Each wing of a 12 kg aircraft has a spar made of a 3 mm plywood web with a flange along its upper and its lower edge; this is the flange, 600 a year. It runs straight for 1,368 mm from the inner end, the datum, to the tip. Wing depth falls from 49 mm there to 25 mm at the tip, and the thin skin lies directly over the flange. In a 5 g pull-up the flange carries up to 3.3 kN near the inner end, about 0.9 kN at half span and nothing at the tip, in tension or compression. Over the first 120 mm it hands this force to a bonded nylon saddle.

Force falls steadily toward the tip, so the flange can taper. A flat strip of 7075-T6, laser cut to a long trapezium, does this without any tool, and the same piece serves top and bottom, left and right.

It is 1 mm thick, which keeps the two flanges as far apart as the wing allows. At the inner end it is 22 mm wide: 3,300 N / 22 mm² = 150 MPa, about a third of the yield strength. At half span 16 mm is left, and the stress is below 60 MPa. The tip keeps 10 mm for bonding to web and skin, which also hold the thin strip against buckling.

The width at the inner end also serves the joint. Over 120 mm of saddle, less the web's slot, about 2,400 mm² of epoxy carries the force at 1.4 MPa. One strip weighs about 62 g.

The part in CadQuery (millimetres):

```python
"""Spar cap."""

import cadquery as cq

SPAR_L = 1368
CAP_T = 1
CAP_ROOT = 22
CAP_TIP = 10


def make_spar_cap():
    return (
        cq.Workplane("XY")
        .polyline([(0, CAP_ROOT / 2), (0, -CAP_ROOT / 2), (SPAR_L, -CAP_TIP / 2), (SPAR_L, CAP_TIP / 2)])
        .close()
        .extrude(CAP_T / 2, both=True)
    )


result = make_spar_cap()
```
